- Job: one of three columns in a flower stand that also act as legs, joining a foot, the base board and the board above.
- All heights are from the floor of the hole in the foot, along the column's axis.
- Foot: 6.1 mm hole, from 0 to 8 mm.
- Base board: 6.1 mm through hole, from 8 to 16 mm.
- Upper board: 6.1 mm blind socket, from 78 mm to its floor at 83 mm.
- The column is pushed down through the base board into the foot, and the upper board is then lowered onto it together with ten others.
- It shows between the boards, in a row of plain 6 mm round columns that it must match.
- Loads: up to 100 N down; 50 N sideways on the foot at table level, 13.5 mm below the base board.
- Indoors, with some drips. 9,000 a year, at giftware cost.

Stock 6 mm beech dowel matches the row and fits all three holes with 0.1 mm left for glue, so nothing has to be turned. It is sawn to 83 mm, to stand on the foot's floor and reach the floor of the upper socket.

The sideways knock is the load that matters. It bends the leg where it leaves the base board: 50 × 13.5 = 675 N·mm over 21.2 mm³ is 32 MPa, about a third of what beech can take. The 100 N down is small beside that, at 8 MPa on the end face.

Both ends have a 1 mm chamfer. It guides the leg through the board and into the foot, helps the upper board find eleven columns at once, and leaves a ring of space for glue at each floor.

CAD program (CadQuery, mm):

```python
"""Leg column."""

import cadquery as cq

PLATE_T = 8  # stock board, with both its pressed skins
COLUMN_D = 6  # stock dowel
SOCKET_DEPTH = 5
LEAD_IN = 1  # chamfer at both ends of each column
LOWER_COLUMN_L = 72
BALL_HOLE_DEPTH = 8  # the leg stands on its floor, level with the other columns
SOCKET_FLOOR = PLATE_T - SOCKET_DEPTH
LEG_COLUMN_L = LOWER_COLUMN_L + SOCKET_FLOOR + BALL_HOLE_DEPTH

result = (
    cq.Workplane("XY")
    .circle(COLUMN_D / 2)
    .extrude(LEG_COLUMN_L)
    .edges("%CIRCLE")
    .chamfer(LEAD_IN)
)
```
